- Planet gear in the output stage of a planetary gearbox; four share the load.
- Sun: 28 teeth, module 0.5, 20° pressure angle, profile shift +0.3.
- Fixed ring: 84 internal teeth, profile shift -0.3.
- Distance from the gearbox axis to the planet's axis: 14 mm.
- It turns on a needle cage, 5 mm inside, 9 mm outside and 13 mm long, whose needles run directly in this part. The pin is 5 mm.
- Axial room between the carrier's two sides: 13.2 mm.
- Peak load: 723 N at each of its two meshes, for seconds, in either direction.
- Play at the output should stay small.
- 400 a year, running in grease.

The centre distance gives the tooth count: 2 × 14/0.5 - 28 = 28 teeth. A profile shift of -0.3 balances the sun's +0.3 and matches the ring, so both meshes work at 14 mm. Teeth are thinned by only 0.02 mm for backlash.

The face is 13 mm wide, as long as the cage, which leaves 0.1 mm at each end.

The bore is ground to 9.02 mm, so the needles get a little running play. Between it and the 12.45 mm root circle remains a rim of 1.7 mm, one and a half tooth heights, enough to back up the teeth.

Teeth and needle track both need a hard surface over a tough core, hence 16MnCr5, hobbed and case-hardened. The case is held to about 0.2 mm: a tooth is only 0.66 mm thick at its pitch line, and a deeper case would make it brittle right through.

The model, in CadQuery:

```python
"""Third planet."""

from math import acos, cos, degrees, pi, radians, sin, tan
import cadquery as cq

EDGE = 0.3  # chamfer of small pieces
MODULE, PRESSURE_ANGLE, BACKLASH, ROOT_R = 0.5, 20, 0.02, 0.2
STAGES = (1, 2, 3)
PLANET_TEETH = {1: 36, 2: 31, 3: 28}
PLANET_SHIFT = {1: -0.3, 2: -0.05, 3: -0.3}
FACE = {1: 8, 2: 8, 3: 13}
CAGE_D, NEEDLE_PLAY = {1: 8, 2: 8, 3: 9}, 0.02  # needle cages K 5x8x8 and K 5x9x13; on m6 pins they keep 0.01 to 0.03 of play, which adds to the backlash
PLANET_BORE = {s: CAGE_D[s] + NEEDLE_PLAY for s in STAGES}


def polar(r, angle):
    return r * cos(radians(angle)), r * sin(radians(angle))


def half_section(*points):
    """The sketch of a turned piece from (radius, z)."""
    return cq.Workplane("XZ").polyline(points).close()


def tip_diameter(teeth, shift):
    return MODULE * (teeth + 2 + 2 * shift)


def flank(teeth, shift, backlash, low, high, count=3):
    """(radius, half angle of the tooth) along an involute."""
    alpha = radians(PRESSURE_ANGLE)
    base = MODULE * teeth / 2 * cos(alpha)
    half = (pi / 2 + 2 * shift * tan(alpha) - backlash / MODULE) / teeth + tan(alpha) - alpha
    low = max(low, base)
    radii = [low + (high - low) * k / (count - 1) for k in range(count)]
    return [(r, degrees(half - tan(acos(base / r)) + acos(base / r))) for r in radii]


def gear_sketch(teeth, shift, backlash=BACKLASH, root_r=ROOT_R):
    """An involute gear with a tooth on +x."""
    root = MODULE * (teeth / 2 - 1.25 + shift)
    tip = tip_diameter(teeth, shift) / 2
    side, step, heel = flank(teeth, shift, backlash, root + root_r, tip), 360 / teeth, degrees(root_r / root)
    foot, crest = side[0][1], side[-1][1]
    blend = (0.7 * root + 0.3 * side[0][0], foot + 0.3 * heel)
    sketch = cq.Workplane("XY").moveTo(*polar(root, -foot - heel))
    for at in (k * step for k in range(teeth)):
        rising = [polar(r, at - a) for r, a in (blend, *side)]
        falling = [polar(r, at + a) for r, a in (blend, *side)]
        sketch = (
            sketch
            .threePointArc(rising[0], rising[1])
            .threePointArc(rising[2], rising[3])
            .threePointArc(polar(tip, at), polar(tip, at + crest))
            .threePointArc(falling[2], falling[1])
            .threePointArc(falling[0], polar(root, at + foot + heel))
            .threePointArc(polar(root, at + step / 2), polar(root, at + step - foot - heel))
        )
    return sketch.close()


stage = 3

gear = gear_sketch(PLANET_TEETH[stage], PLANET_SHIFT[stage]).extrude(FACE[stage])
bore = PLANET_BORE[stage] / 2
gear = gear.cut(
    half_section((0, 0), (bore + EDGE, 0), (bore, EDGE), (bore, FACE[stage] - EDGE), (bore + EDGE, FACE[stage]), (0, FACE[stage]))
    .revolve(360, (0, 0, 0), (0, 1, 0))
)

result = gear
```
